- Carries the ball bearing of an intermediate gear in a robot wrist. The axle stands still.
- All heights are from the floor of a pocket in the aluminium housing: bore 25 mm, 8 mm deep, with a central M10 thread 18 mm deep in its floor.
- On the housing face sits a loose spacer ring, 8 to 13 mm, then the bearing, 25 x 52 x 15, from 13 to 28 mm. Its inner ring must be clamped; the shoulder of that ring is about 33 mm across.
- A cover closes the space at 37 mm.
- The gear pushes sideways with up to 1.8 kN, from either side, at the middle of the bearing.
- Oil-wetted; the bearing must be replaceable.
- 200 a year.

A bearing that can be replaced asks for an axle that slides out, so one M10 screw through its middle holds everything. The journal is 24.95 mm, an easy fit in both pocket and bearing.

A 32 mm flange, 3 mm thick, presses on the inner ring from 28 mm and stays clear of the outer one. The other end stops 0.5 mm short of the pocket floor, so the screw's force passes through ring and spacer into the housing face.

The screw head sinks into a 17 mm counterbore that starts at 20 mm. The whole stack then ends at 31 mm, about 6 mm under the cover.

At the housing face the load has a lever of 12.5 mm: 1,800 x 12.5 = 22.5 N m. On a 24.95 mm round with an 11 mm bore that is 15 MPa. C45 is ample. It is turned in two chuckings and the journal is ground.

The part in FreeCAD (millimetres):

```python
"""Idler axle."""

import FreeCAD as App
import Part
from FreeCAD import Vector

SNUG = 0.05
IDLER_BEARING = (25, 52, 15)

chamfer = 0.5
r = (IDLER_BEARING[0] - SNUG) / 2

# (radius, z)
outer = [
    (r - chamfer, 0.5),
    (r, 0.5 + chamfer),
    (r, 28),
    (16 - chamfer, 28),
    (16, 28 + chamfer),
    (16, 31 - chamfer),
    (16 - chamfer, 31),
]
inner = [(5.5, 0.5), (5.5, 20), (8.5, 20), (8.5, 31)]

points = [Vector(x, 0, z) for x, z in outer + inner[::-1]]
profile = Part.Face(Part.makePolygon(points + points[:1]))

result = profile.revolve(Vector(0, 0, 0), Vector(0, 0, 1), 360)
Part.show(result)
```
